- A conveyor belt returns upside down, from a 60° slope into a level run. In this hollow bend, tension lifts its chain rollers off their track. This part holds them down.
- Path of the roller axes: radius 250 mm through 60°, tangent at both ends. Rollers are 19.05 mm in diameter, 31.75 mm apart, and lie 11.4 to 19.0 mm from the wall's inner face.
- The track leaves 0.2 mm under the rollers; allow 2.0 mm of play in all.
- Nothing holds the rollers down before or after the bend, and the belt runs both ways.
- The upper run's track lies 32 mm from the roller axes, on the inside of the bend.
- Worst load: the belt is reversed against a jam and one chain takes all 6.4 kN.
- Coolant and fine chips everywhere.
- Two per conveyor, 600 a year.

Only the bend lifts the chain, so the bar covers the bend and 40 mm of straight at each end. That is longer than the 31.75 mm pitch, so a roller is always held on each straight.

Both ends are free, and rollers arrive from either side. Each end therefore turns away by 15° over its last 14 mm. This raises the tip 3.1 mm, and a lifted roller meets a slope instead of an edge.

It is S235 flat bar, cut and bent, with one edge welded to the wall. A width of 20 mm covers the rollers, whose far side is 19.0 mm out.

In a reversed jam the chain presses with 6,390 / 250 = 25.6 N/mm, 15.2 mm from the wall. At 5 mm thick that gives 25.6 × 15.2 / (5² / 6) = 93 N/mm² along the held edge; at 3 mm it would be 259, above yield. The running face has a radius of 238.7 mm.

The model, in build123d:

```python
"""Knee return guide.

The origin is the centre of the bend, halfway across the bar. The wall's inner face is at y = 10 or -10, as the bar fits either side.
"""

from math import cos, radians, sin
from build123d import *

TRACK_W, TRACK_T = 20, 5  # flat bar of the tracks
DEPTH = 102
INCLINE = 60
CURVE_R = 175  # inside radius of the neck (upper curve) and the knee (lower curve)
GUIDE_LEAD = 40
TOE_L, TOE_R, TOE_ANGLE = 10, 10, 15  # the free end of every bar is bent away from the rollers
RETURN_H = 27
ROLLER_D = 19.05
GUIDE_PLAY = 1.8
OUTER_R = CURVE_R + DEPTH
OVER = ROLLER_D / 2 + GUIDE_PLAY


def toward(point, heading, length):
    return point[0] + length * cos(radians(heading)), point[1] + length * sin(radians(heading))


def follow(point, heading, leg, share=1):
    """The point and heading after that share of a leg."""
    if not isinstance(leg, tuple):
        return toward(point, heading, leg * share), heading
    turn = leg[1] * share
    return toward(point, heading + turn / 2, 2 * leg[0] * sin(radians(abs(turn) / 2))), heading + turn


def strip(plane, point, heading, legs, start, end):
    """The section of a bent sheet or bar that lies from start to end on the left of a course."""
    with BuildSketch(plane) as section:
        with BuildLine():
            Line(*(toward(point, heading + 90, left) for left in (start, end)))
            for leg in legs:
                marks = [follow(point, heading, leg, share) for share in (0, 0.5, 1)]
                for left in (start, end):
                    a, b, c = (toward(p, h + 90, left) for p, h in marks)
                    ThreePointArc(a, b, c) if isinstance(leg, tuple) else Line(a, c)
                point, heading = marks[-1]
            Line(*(toward(point, heading + 90, left) for left in (start, end)))
        make_face()
    return section.sketch


def formed(point, heading, legs, start, end, width):
    """Sheet or flat bar of one width, bent along a course in the side view."""
    with BuildPart() as piece:
        extrude(strip(Plane.XZ, point, heading, legs, start, end), width / 2, both=True)
    return piece.part


SEAM = 90 - INCLINE  # seen from its centre, the bend meets the slope opposite to this heading
GUIDE_TOE = (OVER + TRACK_T + TOE_R, TOE_ANGLE)


def toe_first(point, heading, legs, toe, length):
    """The course with a toe ahead of it, so that a roller that sags or lifts runs onto the bar and doesn't strike its end."""
    radius, turn = toe
    heel, back = follow(point, heading + 180, (radius, -turn))
    return toward(heel, back, length), heading - turn, [length, toe, *legs]


def hold_down(point, heading, legs):
    """Flat bar over the rollers: belt pull would lift them out of a hollow bend, and a slack run that is pushed over the neck would buckle."""
    return formed(point, heading, legs, OVER, OVER + TRACK_T, TRACK_W)


def round_knee(radius, lead, *onward):
    return toward(toward((0, 0), SEAM, -radius), -INCLINE, -lead), -INCLINE, [lead, (radius, INCLINE), *onward]


result = hold_down(*toe_first(*round_knee(OUTER_R - RETURN_H, GUIDE_LEAD, GUIDE_LEAD, GUIDE_TOE, TOE_L), GUIDE_TOE, TOE_L))
```
